A round brake joint on a surgeon's arm support glows when locked. Design the part that covers the lamps and spreads their light.

Datum: the joint's axis, and the housing's rim face as height 0. The housing is 100 mm across. On it lies a lid, 96.6 mm in diameter and 3 mm high, with a raised middle whose top is at 7.5 mm and has M3 threads 22.5 mm either side of the axis. The lamp board, up to 40.5 mm radius, has its face at 4 mm.

A metal block rises through the middle: 34 mm wide from 12 mm ahead to 10 mm behind the axis, then narrowing to 26 mm wide at 12 mm behind, with a 3.2 mm radius in each inner corner, and on back to 22 mm behind. A cylinder passes over the rear at 9.5 mm height. A 2.5 mm lamp lead comes in from the rear at 5.5 mm height.

It gets bumped and wiped, carries no load, and must come off for service. 60 a year.

The part has to pass light, follow an odd block and fit under a cylinder. At 60 a year a mould isn't worth it, so it is printed in translucent resin, with the supports on the inside where their marks don't show.

It is a shallow cap, 100 mm across, flush with the housing. The top is 1.8 mm thick and rests on the lid's raised middle, which puts its upper face at 9.3 mm, 0.2 mm under the cylinder. The roof is 3.5 mm above the lamp board, and that gap helps to blend the points of light.

The skirt is 1.5 mm thick and stands on the housing's rim, 0.2 mm outside the lid, so it centres itself. A 6 mm outer radius softens the edge against knocks.

The window follows the block with 0.3 to 0.7 mm of clearance at its sides. Its two corners 12 mm behind the axis are rounded to 3.2 mm, like the block's. Sharp corners would come within 0.01 mm of the block's inner radii, and a printed part would foul there; the rounded ones clear it by at least 0.35 mm. A slot 4 mm wide in the rear skirt lets the lead through, and two 3.4 mm holes take M3 screws. The cylinder traps the cover, so for service it must be unscrewed and drawn off to the rear first.

CAD program (CadQuery, mm):

```python
"""Light cover. Heights count from the housing's underside, 26 mm below its rim face; +x points ahead."""

import cadquery as cq

CLEAR = {2: 2.4, 2.5: 2.9, 3: 3.4, 4: 4.5, 5: 5.5}
DISC_R, HOUSING_H = 50, 26
HAT_Z = 33.5
LAMP_R = (27, 40.5)
LIGHT_TOP = 35.3
LIGHT_ROUND = 6
LIGHT_IN = 48.5
LIGHT_SCREW_Y = 22.5
BLOCK_X = (-10, 12)
BLOCK_Y = 17
NECK_X = -22
NECK_Y = 13
SIDES = (-1, 1)

LIGHT_SPOTS = [(0, s * LIGHT_SCREW_Y) for s in SIDES]
LIGHT_INSIDE = [(LIGHT_IN, HOUSING_H), (LIGHT_IN, HAT_Z - 4), (LIGHT_IN - 4, HAT_Z)]


def make_window():
    shoulder_x = BLOCK_X[0] - 2
    half = [
        (NECK_X - 1, NECK_Y + 0.7),
        (shoulder_x, NECK_Y + 0.7),
        (BLOCK_X[0] - 0.3, BLOCK_Y + 0.3),
        (BLOCK_X[1] + 0.3, BLOCK_Y + 0.3),
    ]
    return (
        cq.Workplane("XY", origin=(0, 0, HAT_Z))
        .polyline(half + [(x, -y) for x, y in reversed(half)])
        .close()
        .extrude(LIGHT_TOP - HAT_Z)
        .edges("|Z")
        .filter(lambda e: abs(e.Center().x - shoulder_x) > 0.1)
        .fillet(1.6)
        .edges("|Z")
        .filter(lambda e: abs(e.Center().x - shoulder_x) < 0.1)
        .fillet(3.2)  # 3.2 clears the block's inner radii
    )


def make_light_cover():
    cover = (
        cq.Workplane("XZ")
        .moveTo(0, LIGHT_TOP)
        .lineTo(DISC_R - LIGHT_ROUND, LIGHT_TOP)
        .tangentArcPoint((DISC_R, LIGHT_TOP - LIGHT_ROUND), relative=False)
        .lineTo(DISC_R, HOUSING_H)
        .polyline([*LIGHT_INSIDE, (0, HAT_Z)], includeCurrent=True)
        .close()
        .revolve(360, (0, 0, 0), (0, 1, 0))
    )
    cover = cover.cut(make_window())

    # way for the lamp lead
    lead_way = (
        cq.Workplane("XY")
        .box(DISC_R - LAMP_R[1] - 0.5, 4, HAT_Z - 0.3 - HOUSING_H, centered=(False, True, False))
        .translate((-DISC_R - 1, 0, HOUSING_H))
    )
    cover = cover.cut(lead_way)

    return (
        cover.faces(">Z")
        .workplane(origin=(0, 0, LIGHT_TOP))
        .pushPoints(LIGHT_SPOTS)
        .hole(CLEAR[3])
    )


result = make_light_cover()
```
